- Ties a toothed belt to a moving carriage. Belt pull: 100 N at peak, either way.
- Datum: carriage middle (x), rear face of the carriage plate (y, backward), belt's lower edge (z).
- Plate: two 3.4 mm holes at x = -4 and 24, z = 17.
- Belt: 9 wide. Its smooth back runs at y = 5.2, teeth facing backward. The return run passes at y = 18.
- Toothed jaw: 85 long, 8 deep, 10 high, underside at z = -0.5. Two M3 clearance holes at x = -38.5 and 38.5, y = 9.9, screwed from above.
- A motor on the plate fills x = -2.5 to 32.5, up to z = -1.5.
- At the right end of travel a side plate stands 40 from the carriage middle. Its window is open from y = -3 to 27 and z = -6 to 18.
- 300 a year.

The belt must be squeezed between a flat wall and the jaw without being pushed off its line. That calls for an accurate step of 5.2 mm, so the anchor is milled from aluminium: from the back, then faced on the front.

The wall backs the belt over the jaw's full 85 mm. Two feet, 8.5 mm wide, carry the jaw and have tapped M3 holes 4.5 mm deep. These run upright, so they are drilled and tapped from below in a third clamping. Between the feet the wall is arched to z = 2, so it clears the motor by 3.5 mm; the right foot passes beside it with 1.5 mm.

At the right end of travel the last 2.5 mm enter the side plate's window. The upper corners are sloped for this, because a square top at z = 22 would hit the window's edge.

Two tapped holes take the plate's screws. The pull acts 12.5 mm below them, which adds 100 x 12.5 / 28 = 45 N across the direct 50 N: 67 N per screw.

The model, in CadQuery:

```python
"""Belt anchor. Backs the belt behind the carriage plate; its two feet carry the jaw.

x runs from the carriage's middle; the brief's datum lies at y = 58, z = 168.
"""

import math
import cadquery as cq


def pitch_d(teeth):
    """Pitch diameter of a GT2 pulley."""
    return BELT_PITCH * teeth / math.pi


def pulley_r(teeth):
    return pitch_d(teeth) / 2 - 0.254


PLATE = 3
BELT_PITCH = 2
PINION = 20
BELT_T = 0.65
X_MOTOR = (36, 70)
X_BELT_Z = 168
CARRIAGE_Y = 55
CARRIAGE_BACK = CARRIAGE_Y + PLATE
CARRIAGE_RIGHT = 30
ANCHOR_HALF, ANCHOR_FOOT, ANCHOR_Z, ANCHOR_TOP = 42.5, 8.5, 163, 190
BELT_BACK_Y = X_MOTOR[1] - pulley_r(PINION) - BELT_T
JAW_Y, JAW_W, JAW_Z, JAW_H = BELT_BACK_Y + BELT_T, 8, X_BELT_Z - 0.5, 10
JAW_SCREWS = [(side * 38.5, JAW_Y + JAW_W / 2) for side in (-1, 1)]
ANCHOR_SCREWS = [(x, 185) for x in (-4, 24)]

foot, arch = ANCHOR_HALF - ANCHOR_FOOT, JAW_Z + 2.5

part = (
    cq.Workplane("XZ", origin=(0, CARRIAGE_BACK, 0))
    .polyline([
        (-ANCHOR_HALF, ANCHOR_Z), (-foot, ANCHOR_Z), (-foot, arch), (foot, arch), (foot, ANCHOR_Z), (ANCHOR_HALF, ANCHOR_Z),
        (ANCHOR_HALF, JAW_Z + JAW_H), (CARRIAGE_RIGHT, ANCHOR_TOP), (-CARRIAGE_RIGHT, ANCHOR_TOP), (-ANCHOR_HALF, JAW_Z + JAW_H),
    ])
    .close()
    .pushPoints(ANCHOR_SCREWS)
    .circle(3 / 2)
    .extrude(CARRIAGE_BACK - JAW_Y - JAW_W)
    .edges("|Y").edges("<<Z[-2]").fillet(2.5)
    .edges("|Y").edges(">Z").fillet(4)
)

jaw_space = cq.Workplane("XY", origin=(0, BELT_BACK_Y, JAW_Z)).box(
    2 * ANCHOR_HALF, JAW_W + BELT_T, ANCHOR_TOP - JAW_Z, centered=(True, False, False)
)

jaw_holes = (
    cq.Workplane("XY", origin=(0, 0, ANCHOR_Z))
    .pushPoints(JAW_SCREWS)
    .circle(1.5)
    .extrude(JAW_Z - ANCHOR_Z)
)

result = part.cut(jaw_space).cut(jaw_holes)
```
